One swinging hook locks the lid of a centrifuge. Datum: its pivot axis; x across, y up, z forward from the hook's back.

- Pivot: a bush 7.8 mm across, with 2.4 mm between frame and head.
- The lid's blade is 2 mm thick, centred on x 0, and comes down from above. It has a window 8 mm wide in z, from −3.6 to 4.4; when shut, the window's lower edge is at y 28. The falling blade must push the hook aside by itself.
- A user pulling at the lid loads the hook upward with 108 N. This must not open it.
- A solenoid pin pushes towards −x at y −30, z 17, for 6 mm, starting at x 15. A 5 N spring pushes back from the other side.
- A switch lever at x −12, y 11 to 20, z 3 to 7 must be pressed only with the hook home.
- Greased at assembly; occasional splashes. 3,000 a year.

The pull must not turn the hook, so the nose's underside is flat and sits straight above the pivot. The blade bears on it at x 0, where 108 N has no lever.

The nose passes right through the 2 mm blade. Above it a slope, 7 mm across in 8.5 mm of height, lets the falling blade push the hook aside. When the solenoid moves the tail 6 mm, the nose moves 6 × 28 / 30 = 5.6 mm and clears the blade by about 2 mm.

The weakest section is the neck beside the nose, 8 x 2 mm, with the load 7 mm off its centre. Bending and pull add up to 35 + 7 = 42 MPa, well within stainless 304.

The part is laser cut from 2 mm sheet and bent twice. A tab 14 mm wide at the tail stands up to meet the solenoid's pin on one face and the spring on the other. A 9 mm flag on the far edge works the switch. Stainless needs no coating where parts slide.

The part in build123d (millimetres):

```python
"""Catch."""

from build123d import *

SHEET = 2
BEND_R = 2
HOOK = 28
TAIL = 30
CATCH_EDGE = 11
EAR_H = 22
PIVOT_D = 8
CATCH_BACK = -8
FLAG_Y = (11, 20)
DOWN = (Align.CENTER, Align.CENTER, Align.MAX)
CUT = Mode.SUBTRACT


def flange(width, length, angle=90):
    """A bend and its straight leg, rising from a sheet edge that lies on the y axis and looks toward +x."""
    with BuildPart() as body:
        with BuildSketch(Plane.YZ):
            Rectangle(width, SHEET, align=(Align.CENTER, Align.MIN))
        revolve(axis=Axis((0, 0, SHEET + BEND_R), (0, -1, 0)), revolution_arc=angle)
        with Locations(Pos(0, 0, SHEET + BEND_R) * Rot(0, -angle, 0) * Pos(length / 2, 0, -BEND_R)):
            Box(length, width, SHEET, align=DOWN)
    return body.part


with BuildPart() as catch:
    with BuildSketch() as plan:
        Polygon((CATCH_EDGE, -TAIL - 7), (CATCH_EDGE, HOOK + 10), (4.5, HOOK + 10), (-2.5, HOOK + 1.5), (-2.5, HOOK), (3, HOOK),
                (3, FLAG_Y[1]), (CATCH_BACK, FLAG_Y[1]), (CATCH_BACK, -5), (1, 7 - TAIL), (1, -TAIL - 7), align=None)
        fillet(plan.vertices().filter_by(lambda v: v.Y > -TAIL and v.X > CATCH_BACK + 1), 0.8)
        Circle(PIVOT_D / 2, mode=CUT)
    extrude(amount=SHEET)
    with Locations((CATCH_EDGE, -TAIL)):
        add(flange(14, EAR_H - 3))
    with Locations(Location((CATCH_BACK, sum(FLAG_Y) / 2, 0), 180)):
        add(flange(FLAG_Y[1] - FLAG_Y[0], 7))

result = catch.part
```
